When a ram seal in a solvent pump wears, the liquid that passes it is led down a tube to this part. A vapour sensor next to it then stops the pumps.

- Two tubes arrive, one from each pump, 3.2 mm outside, with 1/4-28 flat-bottom nuts whose heads are 9.5 mm across. They come from the rear.
- It stands on a flat steel floor with two M3 nuts, 28 mm apart across the instrument. Measured from the line between them, the sensor starts 8 mm in front and a pump motor ends 78 mm behind.
- The sensor's top is 21 mm above the floor. Vapour must reach it freely; the organic vapours are heavier than air.
- Liquid must collect without running back into the tubes. One pump delivers up to 200 mL/min.
- No pressure; 15 to 40 °C.
- Solvents: ethanol, methanol, hexane, ethyl acetate and dichloromethane, besides water.
- 600 a year.

Heavy vapour has to spill out and sink onto the sensor, so the cup is open at the top and ends 4 mm from it.

The well is 26 mm across and 26 mm deep. The tubes enter high up, 24 mm above the floor, so about 10 mL collects before it reaches them. Ordinary seepage takes long to fill that. If a seal failed completely, 200 mL/min would fill it in 3 s, so the sensor's response is to be tested.

Plain water gives off nothing that a solvent vapour sensor detects, so with that sensor alone a water leak would fill the cup and run over with the pumps still going. A capacitive level sensor that also stops the pumps is therefore asked of the electronics designer, with an input for it on the controller: a flat one for flush mounting, at most 16 mm wide and 15 mm thick. A cable tie round the cup, below the nut heads, holds it against the outside of the -x wall, 15 mm above the steel floor and 12 mm behind the line between the screws. The wall is thinnest there, and the sensor detects water through 5 mm of plastic. The steel screw in front of it lies only 2.5 mm under the surface, so the sensor must not reach over it, and its threshold is set with the empty cup screwed down. It trips at about 6 mL. That leaves 8 mL up to the brim, or 2.4 s at 200 mL/min, so its response is to be tested too.

Both ports are in the rear face, 12 mm apart, which leaves 2.5 mm between the nut heads. A 2.5 mm passage leads from each into the well. The two screw holes run down through the front corners, clear of ports and well.

It is milled from a polypropylene block. None of these solvents dissolves PP at up to 40 °C, and slight swelling does no harm in a cup without pressure. A mould would need unscrewing cores for the two threads.

The model, in OpenSCAD:

```openscad
// Leak cup. The origin is the middle of its underside, 16 mm behind the line
// between the two screws; +y is the front and +z is up.

$fn = 96;

eps = 0.01;

PORT = 6.35;
PORT_PITCH = 0.907;
PORT_CORE = 5.5;
PORT_DEPTH = 8;
CLEAR = 3.4;  // M3 clearance
LEAK_CUP_SIZE = [36, 40, 30];
LEAK_CUP_SCREWS = [[-14, 16], [14, 16]];
LEAK_PORTS = [[6, -20, 24], [-6, -20, 24]];

width = LEAK_CUP_SIZE[0];
length = LEAK_CUP_SIZE[1];
height = LEAK_CUP_SIZE[2];

// Hole along +z from the origin, open at its start.
module hole(d, depth) {
    translate([0, 0, -eps])
        cylinder(d = d, h = depth + eps);
}

// Flat-bottom tube port along +y, with the passage beyond.
module port(passage_d, passage_depth) {
    rotate([-90, 0, 0]) {
        hole(PORT, round(10 * (PORT_DEPTH - 1.65 * PORT_PITCH)) / 10);
        hole(PORT_CORE, PORT_DEPTH);
        hole(passage_d, passage_depth);
    }
}

module pad(w, h, r, depth) {
    linear_extrude(depth)
        offset(r = r)
            square([w - 2 * r, h - 2 * r], center = true);
}

difference() {
    pad(width, length, 2, height);

    // The well leaves 5 mm of wall at each side; the level sensor is tied to the -x one.
    translate([0, 4, 4])
        cylinder(d = 26, h = height - 4 + eps);

    for (p = LEAK_PORTS)
        translate(p)
            port(2.5, 14);

    for (p = LEAK_CUP_SCREWS)
        translate([p[0], p[1], -eps])
            cylinder(d = CLEAR, h = height + 2 * eps);
}
```
